Background: an enclosed 24 V supply has to be carried inside the nose of a therapy trainer, next to a leaning column.

- Three posts of 10, 12 and 10 mm diameter, with M4 threads in their ends, share one plane. Datum: the first post. With X away from the child and Y up along the column, the others are at (−40, 0) and (0, −122) mm.
- The supply is 129 × 97 × 30 mm and weighs 0.4 kg. Its centre is at (−28, −61), its long side along X.
- It has four M3 threads in its base, 4 mm deep, spaced 105 × 77 mm.
- The supply faces away from the posts. Wires join its earth terminal to the mains inlet and to the frame; its case must be earthed through its mounting as well.
- It must come out as a unit for service.
- Knocks in a van; indoor air.
- One per trainer, 200 a year.

The posts and the supply's threads don't line up, so a flat plate bridges them. No bends are needed: the supply's own case stiffens the plate, and the load is 0.4 × 9.81 = 4 N plus knocks.

The thickness follows from the shallow threads. With M3 × 5 screws, a 2 mm plate leaves 3 mm in a 4 mm thread. A 1 mm plate would let the screws bottom.

The main field backs the supply's base. A lug at the top reaches the two upper posts, and a 20 mm wide tongue at the bottom reaches the third. The holes are 4.5 mm for M4 and 3.4 mm for M3. At the posts that leaves (4.5 − 4) / 2 = 0.25 mm each way, less than free welding can stray, so the posts are welded in a jig that holds their ends within 0.25 mm.

The supply is screwed on first, on the bench, and the whole then goes on with three screws from outside.

Steel sheet is laser cut without tooling. Zinc plating, unlike paint, keeps the tray conductive for the earth path; the painted posts need bare ends.

CAD program (build123d, mm):

```python
"""Supply tray. X and Y run as in the brief, but the first post is at (362, 18). The supply lies against z = 0, the posts against z = 2."""

from build123d import *

CUT, PRIVATE = Mode.SUBTRACT, Mode.PRIVATE
NEAR, FAR = 1, -1  # Here only the two signs that grid() uses.
SIDES = (NEAR, FAR)
COLUMN_V = 362
TRAY_POSTS_U = (18, -104)
TRAY_T = 2
SUPPLY, SUPPLY_AT, SUPPLY_HOLES = (129, 97, 30), (334, -43), (105, 77)


def rounded(corners):
    """A polygon of (x, y, corner radius)."""
    with BuildSketch(mode=PRIVATE) as s:
        Polygon(*[c[:2] for c in corners], align=None)
        for x, y, r in corners:
            if r:
                fillet(s.vertices().sort_by_distance((x, y, 0))[0], r)
    return s.sketch


def grid(size, about=(0, 0)):
    return [(about[0] + i * size[0] / 2, about[1] + j * size[1] / 2) for i in SIDES for j in SIDES]


def plate(outline, thickness, holes=(), windows=()):
    """A flat piece with holes (x, y, diameter) and other openings."""
    with BuildPart(mode=PRIVATE) as p:
        with BuildSketch():
            add(outline)
            for x, y, d in holes:
                with Locations((x, y)):
                    Circle(d / 2, mode=CUT)
            for window in windows:
                add(window, mode=CUT)
        extrude(amount=thickness, dir=(0, 0, 1))
    return p.part


TRAY_SCREWS = [(322, TRAY_POSTS_U[0]), *((COLUMN_V, u) for u in TRAY_POSTS_U)]
back = SUPPLY_AT[0] - SUPPLY[0] / 2
holes = [(*q, 3.4) for q in grid(SUPPLY_HOLES, SUPPLY_AT)]

low, high = TRAY_POSTS_U[1], TRAY_POSTS_U[0] + 8
outline = rounded([(back, -96, 5), (348, -96, 3), (352, low - 9, 5), (372, low - 9, 5), (376, -96, 3), (400, -96, 4), (400, 7, 4), (375, high, 5), (max(back, 305), high, 5), *([(back, 7, 5)] if back < 305 else [])])

result = plate(outline, TRAY_T, [*((*q, 4.5) for q in TRAY_SCREWS), *holes])
```
